The upper arm of a light picking robot is a block held between two side plates. This is the plate opposite the servo. Distances run down the arm from the swing joint's axis.

- Joint: a steel pivot with a 28 mm flange stands on the outer face. It has a 9.95 mm pilot, 4.5 mm long, and four M3 threads on a 20 mm circle. A 24 mm square metal plate lies under the screw heads.
- Block: from 70 to 120 mm. Two 4 mm spring pins on the centre line at 77 and 113 mm. Four 2.9 mm screws at the same distances, 15 mm to either side.
- Two other plates flank the block, their outer faces 54 mm apart, and should be covered.
- The shoulder's end stands 39 mm to one side of the axis, square to the hanging arm, which swings up to 80° away from it.
- Load on the pivot, in the plate's plane: 50 N across the arm or 80 N along it.
- Pale colour, humid air. Five yearly.

Acetal is pale right through, tough round screw holes and indifferent to damp, and the loads are low enough for it. The profile is laser-cut from 6 mm sheet, which is thicker than the pivot's 4.5 mm pilot. The pin, screw and pilot holes are drilled to size.

The load goes through the two spring pins, 36 mm apart. 50 N across the arm acts 95 mm from their middle, which puts 132 N on each, and the force itself adds 25 N. On 4 by 6 mm of acetal that is 6.5 MPa. The four block screws only clamp, so they have loose 3.4 mm holes.

At the joint the plate ends in a 30 mm radius, which carries the 28 mm flange and passes the shoulder with 9 mm to spare at any angle. The pivot's screws have close 3.1 mm holes.

From 60 mm wide at the joint the sides taper to 54 mm at the block, flush with the flanking plates. The lower end is flush with the block at 120 mm.

The part in build123d (millimetres):

```python
"""Upper arm idler plate. The origin lies on the swing joint's axis, on the plate's inner face; x points up the arm, so distances down it are negative, and z points outward."""

import math
from functools import cache
from build123d import *

Z = Vector(0, 0, 1)
RIGHT, LEFT = -1, 1
CUT = Mode.SUBTRACT
CLEAR = {2.5: 2.9, 3: 3.4, 4: 4.5, 5: 5.5, 6: 6.6}
CLOSE = {3: 3.1, 4: 4.1}  # for screws that carry torque in shear
PIN_D = 4
B688 = (8, 16, 5)
SEAT_GRIP = 0.07
LARGE = dict(near=16.5, far=48.5, w=30, top=6, low=40, ear=9, ear_t=4, hole_in=5, hole_y=9, hole=4.5, horn=11, horn_t=4, horn_d=28, pcd=20, m=3, spline=8)
UPPER_ARM = 200
ARM_T = 6
ARM_R = 30
FORK_GAP = 42
HORN_HOLE = 6.5
STUB_PILOT = 10
BRIDGE_Z = -95
BRIDGE_H = 50
BRIDGE_PIN_PITCH = 36
BRIDGE_SIDE_SCREWS = (30, 36)
LEFT_SCREW_ZS = (-100, -148)


def grid(dx, dy, at=(0, 0)):
    return [(at[0] + i * dx / 2, at[1] + j * dy / 2) for i in (-1, 1) for j in (-1, 1)]


def polar(r, angle):
    return (r * math.cos(math.radians(angle)), r * math.sin(math.radians(angle)))


def ring(pcd, count=4, start=45):
    return [polar(pcd / 2, start + 360 * k / count) for k in range(count)]


def circles(points, d, mode=CUT):
    with Locations(*points):
        Circle(d / 2, mode=mode)


def section(points):
    """A closed outline; a third number is a chamfer, or a radius if negative."""
    with BuildSketch(mode=Mode.PRIVATE) as sketch:
        with BuildLine():
            Polyline(*[p[:2] for p in points], close=True)
        make_face()
        for x, y, size in (p for p in points if len(p) == 3):
            corner = sketch.vertices().sort_by_distance((x, y, 0))[0]
            chamfer(corner, size) if size > 0 else fillet(corner, -size)
    return sketch.sketch


def ears(servo):
    return [(x, y) for x in (servo["near"] + servo["hole_in"], -servo["far"] - servo["hole_in"]) for y in (-servo["hole_y"], servo["hole_y"])]


def servo_window(servo):
    with Locations(((servo["near"] - servo["far"]) / 2, 0)):
        Rectangle(servo["near"] + servo["far"] + 0.5, servo["w"] + 0.5, mode=CUT)


ARM_SCREWS = {RIGHT: grid(*BRIDGE_SIDE_SCREWS[::-1], (BRIDGE_Z, 0)), LEFT: [(z, 0) for z in LEFT_SCREW_ZS]}
ARM_PINS, FORK_PINS = ([(middle + x * BRIDGE_PIN_PITCH / 2, 0) for x in (-1, 1)] for middle in (BRIDGE_Z, -UPPER_ARM - BRIDGE_Z))


def link_plate(outline, t, screws, clear, seat, pins=()):
    """seat: what the plate takes at its joint."""
    with BuildPart() as plate:
        with BuildSketch():
            add(outline)
            circles(screws, clear)
            if pins:
                circles(pins, PIN_D)
            if seat == "servo":
                servo_window(LARGE)
                circles(ears(LARGE), CLEAR[4])
            elif seat == "bearing":
                circles([(0, 0)], B688[1] - SEAT_GRIP)
            else:
                circles(ring(LARGE["pcd"]), CLOSE[3])
                circles([(0, 0)], {"horn": HORN_HOLE, "stub": STUB_PILOT}[seat])
        extrude(amount=t, dir=Z)
    return plate.part


def round_ended(r, half):
    """A half circle about the joint, and straight sides through the points of one half."""
    with BuildSketch(mode=Mode.PRIVATE) as outline:
        add(section([(0, r), *half, *[(p[0], -p[1], *p[2:]) for p in half[::-1]], (0, -r)]))
        Circle(r)
    return outline.sketch


def upper_arm_outline():
    half = FORK_GAP / 2 + ARM_T
    return round_ended(ARM_R, [(-40, ARM_R), (BRIDGE_Z + BRIDGE_H / 2, half), (BRIDGE_Z - BRIDGE_H / 2, half, -4)])


@cache
def make_upper_arm_idler_plate():
    return link_plate(upper_arm_outline(), ARM_T, ARM_SCREWS[RIGHT], CLEAR[3], "stub", ARM_PINS)


result = make_upper_arm_idler_plate()
```
